A radio-driven vineyard machine carries switches, fuses and pull handles on its sloping nose. Between its two towing plates, something must meet a post before the fittings do.

Requirements, with y forward of the drive axle and z above ground:
- It spans between two upright towing plates whose facing sides are 442 mm apart.
- The plates offer a side area from y 1,070 to 1,128 and z 240 to 306. Each has an 8 mm vent hole at y 1,106, z 282, which should open into any hollow part.
- The furthest fitting reaches y 1,085 with its handle pulled. The pull handles themselves stand 280 mm either side of the middle, outside the plates.
- Load: both tracks pushing at rated torque against a post at mid-span, 2.6 kN.
- Outdoors, wet, often scraped.
- 50 a year.

A straight length of 30 × 30 × 2 mm square tube does this with two saw cuts and one drilled hole. It is S235, like the plates it joins, and is cut to 442 mm.

Centred on the vent holes, it reaches y 1,121, which is 36 mm ahead of a pulled handle and still inside the plates' front edge. A post that strikes outside the plates can still reach the handles. The open ends let the vent holes breathe into the tube during welding and coating. Later they also let rain in, and by themselves they would leave it standing 9 mm deep, because their lower edges lie that far above the tube's floor. So an 8 mm hole through the middle of the underside drains the tube whenever the machine stands level. A push from ahead hardly stresses the tube there.

Taken as simply supported, 2.6 kN at mid-span gives 2,600 × 442 / 4 = 287 N·m. On a section modulus of about 1,820 mm³ that is 158 MPa, below the 235 MPa yield. The fixed ends help further. A crash at full speed may still bend it, and then it is a cheap piece to cut out and replace.

The part in build123d (millimetres):

```python
"""Bumper. It lies along x, with the origin at its middle, which is at y 1106, z 282 on the machine."""

import math
from build123d import *

def tan(degrees):
    return math.tan(math.radians(degrees))


EYE_X = 225
EYE_T = 8
BUMPER = dict(w=30, h=30, wall=2, r=4)
DRAIN_D = 8  # lets out the rain that enters by the plates' vent holes


def outline(points, plane=Plane.XY, radius=0):
    with BuildSketch(plane) as sketch:
        Polygon(*points, align=None)
        if radius:
            fillet(sketch.vertices(), radius)
    return sketch.sketch


def discs(places, diameter, plane=Plane.XY):
    with BuildSketch(plane) as sketch:
        with Locations(*places):
            Circle(diameter / 2)
    return sketch.sketch


length = 2 * EYE_X - EYE_T
section = BUMPER
mitres = (0, 0)
holes = ()
top_holes = ()

w, h, wall, r = section.values()
with BuildPart() as tube:
    with BuildSketch(Plane.YZ):
        RectangleRounded(w, h, r)
        RectangleRounded(w - 2 * wall, h - 2 * wall, r - wall, mode=Mode.SUBTRACT)
    extrude(amount=length / 2 + w, both=True)
    ends = [(-length / 2 + y * tan(mitres[0]), y) for y in (w, -w)] + [(length / 2 - y * tan(mitres[1]), y) for y in (-w, w)]
    extrude(outline(ends), amount=h, both=True, mode=Mode.INTERSECT)
    for x, d in holes:
        extrude(discs([(x, 0)], d), amount=h, both=True, mode=Mode.SUBTRACT)
    for x, y, d in top_holes:
        extrude(discs([(x, y)], d), amount=h, mode=Mode.SUBTRACT)
    extrude(discs([(0, 0)], DRAIN_D), amount=-h, mode=Mode.SUBTRACT)  # through the underside only

result = tube.part
```
